This spindle turns a juicer's reamer at 108 rpm with 2.5 Nm, and sinks 3 mm under the fruit to start the motor. From its lower end at rest, it runs in two oil-filled bronze bushes of 8 mm bore, at 8 to 20 mm and 57.6 to 69.6 mm, and through an 8 mm lip seal at 70 to 75 mm. A collar of 8 mm bore, centred at 27 mm, is fixed by a 3 mm cross pin and brings in the torque and takes up to 300 N of thrust; from 82 mm upward a plastic drive tip, to be moulded to suit, is pressed on after the seal is in place and must stay on when the reamer is pulled off. The lower end pushes on a switch leaf 0.2 mm away, and juice may reach the top; 100,000 a year.

Juice at the top asks for stainless, and all the work is cutting, so I take free-machining 303 in 8 mm bright bar. One centreless pass brings it to 7.96 mm, which leaves 0.04 mm in the bushes and a smooth track for the seal.

The shaft is 105 mm long. Its last 14 mm have two flats, 5 mm apart, that drive the tip: for a 7.4 mm round with such flats, 1.28 × 2,500 / 3.7³ is about 63 MPa in torsion. The end is turned down to 7.4 mm with chamfered edges, so that it enters the seal without cutting the lip. A shallow groove 18 mm from the top, 7.4 mm across its floor, takes a bead in the tip and keeps it on.

A 3 mm cross hole takes the pin. The lower end is chamfered to a 3 mm flat, which meets the leaf.

The part in CadQuery (millimetres):

```python
"""Shaft."""

import cadquery as cq

SHAFT_D = 7.96
SHAFT_Z = 100
SHAFT_L = 105
TENON_D, FLATS, FLATS_L = 7.4, 5, 14
RING_L = 18
RING_W = 1.6
GEAR_Z = 120
WEB_H = 5.5
PIN_D = 3
BORE = 8
PIN_Z = GEAR_Z + WEB_H + PIN_D / 2


def turned(*corners):
    """A solid about Z from its (radius, height) corners."""
    return cq.Workplane("XZ").polyline(corners).close().revolve(360, (0, 0, 0), (0, 1, 0))


def bead(bore):
    """A ring with sloping flanks, which cuts the groove for the drive tip's bead; bore is the groove's floor diameter."""
    return turned((bore / 2, -RING_W / 2), (bore / 2 + 0.5, -RING_W / 2 - 1), (bore / 2 + 0.5, RING_W / 2 + 1), (bore / 2, RING_W / 2))


r, tenon = SHAFT_D / 2, TENON_D / 2
shaft = turned((0, 0), (1.5, 0), (r, 1), (r, SHAFT_L - FLATS_L - 1), (tenon, SHAFT_L - FLATS_L - 0.2), (tenon, SHAFT_L - 0.5),
               (tenon - 0.5, SHAFT_L), (0, SHAFT_L))
shaft = shaft.cut(bead(TENON_D).translate((0, 0, SHAFT_L - RING_L)))

flats = (
    cq.Workplane("XY", origin=(0, 0, SHAFT_L))
    .rarray(1, FLATS + BORE, 1, 2)
    .box(BORE, BORE, 2 * FLATS_L)
)
pin = (
    cq.Workplane("YZ", origin=(0, 0, PIN_Z - SHAFT_Z))
    .circle(PIN_D / 2)
    .extrude(SHAFT_D, both=True)
)

result = shaft.cut(flats).cut(pin)
```
